This pan closes the bottom of a safety cabinet, catches spills under the work surface and joins cabinet, stand and filter box. Make 300 a year.

Depths count from the cabinet's back, heights from the pan's underside.
- Shell: side sheets 1,300 mm apart and a rear flange ending at 28 mm depth, all starting 55 mm up. The front sill's rear edge is at 745.5 mm, its underside 52 mm up.
- Filter box below: openings 63 to 142 and 210 to 400 mm, each 1,172 mm wide. M6 screws at 46 mm (from below, threads here), 176 and 424 mm (from above), six a row, 216 mm apart.
- Stand: M8 bolts at 155 and 315 mm, 625 mm to each side, from above. They and the M6 screws from above are set in sealant, which closes their holes.
- Inside: a cross wall at 145 mm and a 15 mm kerb round the front opening, 193 x 1,175 mm outside.

Four work-surface sections stand in it on legs, with 50 kg each. A 3 mm strip stiffens the floor at 624 mm. It must hold 5 litres and withstand ethanol.

A spill pan should have no seam in its floor. I cut floor and walls from one sheet and turn the walls up, so its only seams are the four upright corners. It is 1.5 mm stainless steel 304, laser-cut and bent to a 1.5 mm inside radius. The outside is powder-coated; the inside stays bare, where spills and ethanol would work under scratched paint.

The pan measures 719 x 1,300 mm. Its side and rear walls are 63 mm high and rise 8 mm past the shell's lower edge, which gives the side sheets a lap to weld on. The front wall stops at 52 mm, under the sill.

Up to the kerb it holds (600.5 x 1,297 - 193 x 1,175) mm² x 15 mm = 8.3 litres, with its corners welded and the 16 screws and bolts in the wet floor sealed. Bent but not welded it would leak: each corner has a 0.25 mm slit and, at its foot, a 3 x 3 mm relief. So I have all four TIG-welded tight from floor to rim, with 308L filler wire to close the reliefs, and ground flush before the outside is coated. The program draws the pan as bent, before this weld.

The rear row of six holes is 8.7 mm, for press-in nuts; the other twelve are 6.6 mm. The stand's four are 9 mm. The floor under the loaded legs is not calculated and must be tested.

CAD program (build123d, mm):

```python
"""Trough."""

from itertools import pairwise
from math import radians, tan
from build123d import *

DEPTH = 798
WIDTH = 1303
SHEET = 1.5
PLATE = 3
SEAM = 0.25
INSIDE = WIDTH / 2 - SHEET
CHAMBER = 600
LEAN, FRONT_X, WALL_X = 9, 755, 145
TROUGH, TROUGH_X, TROUGH_FRONT, LAP = 55, 28, 747, 8
SILL = [(783, -44), (DEPTH, -30), (DEPTH, -10), *((x, (x - FRONT_X) * tan(radians(LEAN))) for x in (785, TROUGH_FRONT - SHEET))]
FOAM = 6
SQUEEZED = 4
STAND_X = 85
TUBE_W = 50
UPRIGHT = 300
BOLT_X = 80
STAND_Y = INSIDE - TUBE_W / 2
BOX_BACK = 60
BOX_FRONT = 410
RIM = -TROUGH - SQUEEZED - PLATE  # underside of the box's rim
AIR_WAYS = [(63, WALL_X - 3), (210, 400)]  # clean air up, used air down
BOTH = (-1, 1)
FLIP = Rot(180, 0, 0)
CLEAR, CLINCH = {3: 3.4, 4: 4.5, 5: 5.5, 6: 6.6, 8: 9}, {4: (5.4, 7.9, 2), 5: (6.4, 8.7, 2), 6: (8.7, 11, 4)}
STAND_BOLTS = [Pos(STAND_X + UPRIGHT / 2 + a * BOLT_X, k * STAND_Y, SHEET - TROUGH) for k in BOTH for a in BOTH]
RIM_ROW = [216 * (n - 2.5) for n in range(6)]
RIM_SCREWS = [Pos(BOX_BACK - 14, y, RIM) * FLIP for y in RIM_ROW]
TROUGH_SCREWS = [Pos(x, y, SHEET - TROUGH) for x in ((AIR_WAYS[0][1] + AIR_WAYS[1][0]) / 2, BOX_FRONT + 14) for y in RIM_ROW]


def strip(path, width, t=SHEET, plane=Plane.XZ):
    """Adds sheet that is bent along a path, to an inside radius of one thickness. The metal lies left of the path."""
    face = [Vector(p) for p in path]
    left = [Vector(a.Y - b.Y, b.X - a.X).normalized() for a, b in pairwise(face)]
    back = [p + (m + n) * (t / (1 + m.dot(n))) for p, m, n in zip(face, left[:1] + left, left + left[-1:])]
    radii = [2 * t if m.cross(n).Z > 0 else t for m, n in pairwise(left)]
    with BuildSketch(plane) as section:
        Polygon(*face, *back[::-1], align=None)
        for corner, r in [*zip(face[1:], radii), *zip(back[1:], (3 * t - r for r in radii))]:
            fillet(section.vertices().sort_by_distance(corner)[0], r)
    extrude(section.sketch, width / 2, both=True)


def flat(outline, t=SHEET, y=0, mode=Mode.ADD):
    """Adds a flat of sheet with an outline in x and z, centred on y."""
    with BuildSketch(Plane.XZ.offset(-y)) as face:
        Polygon(*outline, align=None)
    extrude(face.sketch, t / 2, both=True, mode=mode)


def notch(outline, y):
    """Cuts an outline in x and z out of both side edges of a strip, from y outward."""
    for k in BOTH:
        flat(outline, 200, k * (y + 100), Mode.SUBTRACT)


def square(x0, z0, x1, z1):
    return [(x0, z0), (x1, z0), (x1, z1), (x0, z1)]


def pierce(places, d, depth=8):
    with Locations(*places):
        Cylinder(d / 2, 2 * depth, mode=Mode.SUBTRACT)


def air_ways():
    """Cuts the two openings between trough and filter box."""
    for x0, x1 in AIR_WAYS:
        with BuildSketch(Pos((x0 + x1) / 2, 0)) as opening:
            RectangleRounded(x1 - x0, 2 * CHAMBER - 28, 5)
        extrude(opening.sketch, FOAM, both=True, mode=Mode.SUBTRACT)


def local(frame, places):
    return [frame.inverse() * place for place in places]


x0, x1, rim = TROUGH_X, TROUGH_FRONT, TROUGH + LAP
with BuildPart() as p:
    strip([(x0, rim), (x0, 0), (x1, 0), (x1, TROUGH + SILL[-1][1] - SHEET)], 2 * (INSIDE - SHEET - SEAM))
    notch(square(0, -1, DEPTH, 3 * SHEET), INSIDE - 2 * SHEET)  # corner reliefs; weld fills them and the slits above
    strip([(-INSIDE, rim), (-INSIDE, 0), (INSIDE, 0), (INSIDE, rim)], x1 - x0 - 4 * SHEET, plane=Plane.YZ.offset((x0 + x1) / 2))
    for k in BOTH:
        flat(square(x0, 3 * SHEET, x1, rim), y=k * (INSIDE - SHEET / 2))
    air_ways()
    pierce(local(Pos(0, 0, -TROUGH), RIM_SCREWS), CLINCH[6][0], 12)
    pierce(local(Pos(0, 0, -TROUGH), TROUGH_SCREWS), CLEAR[6])
    pierce(local(Pos(0, 0, -TROUGH), STAND_BOLTS), CLEAR[8])

result = p.part
```
